This part holds a servo motor's stator and joins its two end housings. Measure from its front face.

- Stator: steel ring 55.09 ±0.02 mm across, from 12.5 to 35.5 mm. It must not turn under 1.78 N m with this part at 100 °C.
- End housings: 60 mm square, 45 mm apart. Spigots are 53.97 mm across and 2 mm long in front, 54.97 and 1.5 behind. Each has four M3 screws on a 31 mm radius, at 31.5° anticlockwise from the flats' centrelines as seen from behind, reaching 6.1 mm in at the front and 5.5 mm behind.
- Mounting screws: 7 mm heads on a 70 mm circle at the corners, driven from behind.
- One flat: M3 cap screws at 28 mm, 12.9 mm either side of centre, reaching 4 mm in; an M3 earth screw at 37.5 mm, 10.3 mm off centre, clockwise as seen from behind; a 9.9 x 2.5 mm socket nose at 41.6 mm.

It carries heat away in a washed-down machine. We need 50,000 a year.

The section is constant along the length, so I extrude it in 6063-T6, saw it a little long, then face both ends to 45 mm and bore it. The 55 mm bore is 0.06 to 0.12 mm smaller than the stator, and the part is shrunk on hot. At 100 °C aluminium outgrows steel by 0.05 mm, so some grip remains. A shoulder at 12.5 mm, where the bore drops to 54, stops the stator.

The outside is a 60 mm square with its corners cut back to 39 mm flats. That leaves 5.25 mm from each mounting screw's centre to the wall, enough for its head. The wall is 2.5 mm at the middle of a flat and 1.9 mm at the corner relief, the place to watch under the tightest fit.

The end screws sit in the thick arms beside the corners, drilled 9.5 mm deep and tapped 7.5. At the cap screws the wall is 5.7 mm thick, so their 4 mm reach stays clear of the stator. Their holes run through into the bore, so the screws need thread lock to keep the wash water out.

CAD program (CadQuery, mm):

```python
"""Frame. z = 0 is its front face and z points to the rear.

Stations, the _AT values, count from the motor's mounting face, 7.5 mm ahead of that.
"""

import cadquery as cq

SQUARE = 60
HALF = SQUARE / 2
FLAT_HALF, RELIEF_R, EDGE_R = 19.5, 4.5, 1.2
FRAME_AT = 7.5
BRACKET_AT = 52.5
TIE_RADIUS, TIE_ANGLE = 31, 31.5
TIES = 4
M3 = 3
M3_CORE = 2.5
CHAMFER = 0.4
FRONT_SPIGOT_D = 54
FRAME_L = BRACKET_AT - FRAME_AT
STATOR_D = 55
TIE_TAP, TIE_DRILL = 7.5, 9.5
WINDOW_AT, WINDOW_W, WINDOW_L = 49.1, 2.6, 10  # takes the nose of the power socket
EARTH_AT, EARTH_Y = 45, -10.3  # the lug's teeth bite through the anodising
STACK_AT = 20
POWER_AT = 35.5  # station of the cap's screws
POWER_SCREW_Y = 12.9


def housing(length, half=HALF, flat=FLAT_HALF):
    """A square with its corners relieved for the fixing screws."""
    return (
        cq.Workplane("XY")
        .rect(2 * half, 2 * flat)
        .extrude(length)
        .union(cq.Workplane("XY").rect(2 * flat, 2 * half).extrude(length))
        .edges("|Z")
        .filter(lambda e: max(abs(e.Center().x), abs(e.Center().y)) > half - 0.01)
        .fillet(EDGE_R)
        .edges("|Z")
        .filter(lambda e: max(abs(e.Center().x), abs(e.Center().y)) < flat + 0.01)
        .fillet(RELIEF_R)
    )


def turned(points):
    """A solid turned about z from an outline of (radius, z) points."""
    return cq.Workplane("XZ").polyline(points).close().revolve(360, (0, 0, 0), (0, 1, 0))


def blind_hole(d, depth, thread, thread_depth):
    """Going down from z = 0, with the drill's 118 degree point."""
    mouth = [(thread / 2, 0), (thread / 2, -thread_depth), (d / 2, -thread_depth)]
    return turned([(0, 0), *mouth, (d / 2, -depth), (0, -depth - 0.3 * d)])


FRAME_BORE = [(STATOR_D / 2 + CHAMFER, FRAME_L), (STATOR_D / 2, FRAME_L - CHAMFER), (STATOR_D / 2, STACK_AT - FRAME_AT),
              (FRONT_SPIGOT_D / 2, STACK_AT - FRAME_AT), (FRONT_SPIGOT_D / 2, CHAMFER), (FRONT_SPIGOT_D / 2 + CHAMFER, 0)]
FRAME_SIDE_HOLES = [(POWER_SCREW_Y, POWER_AT - FRAME_AT), (-POWER_SCREW_Y, POWER_AT - FRAME_AT), (EARTH_Y, EARTH_AT - FRAME_AT)]

frame = housing(FRAME_L).cut(turned([(0, FRAME_L), *FRAME_BORE, (0, 0)]))

tie_hole = blind_hole(M3_CORE, TIE_DRILL, M3, TIE_TAP)
for hole in (tie_hole.rotate((0, 0, 0), (1, 0, 0), 180), tie_hole.translate((0, 0, FRAME_L))):
    solid = hole.val()
    frame = frame.cut(
        cq.Workplane("XY")
        .polarArray(TIE_RADIUS, TIE_ANGLE, 360, TIES)
        .eachpoint(lambda place: solid.moved(place))
    )

# under the power cap: its two screws, the earth screw and the window
frame = frame.cut(
    cq.Workplane("YZ").pushPoints(FRAME_SIDE_HOLES).circle(M3 / 2).extrude(HALF)
).cut(
    cq.Workplane("YZ").center(0, WINDOW_AT - FRAME_AT).slot2D(WINDOW_L, WINDOW_W).extrude(HALF)
)

result = frame
```
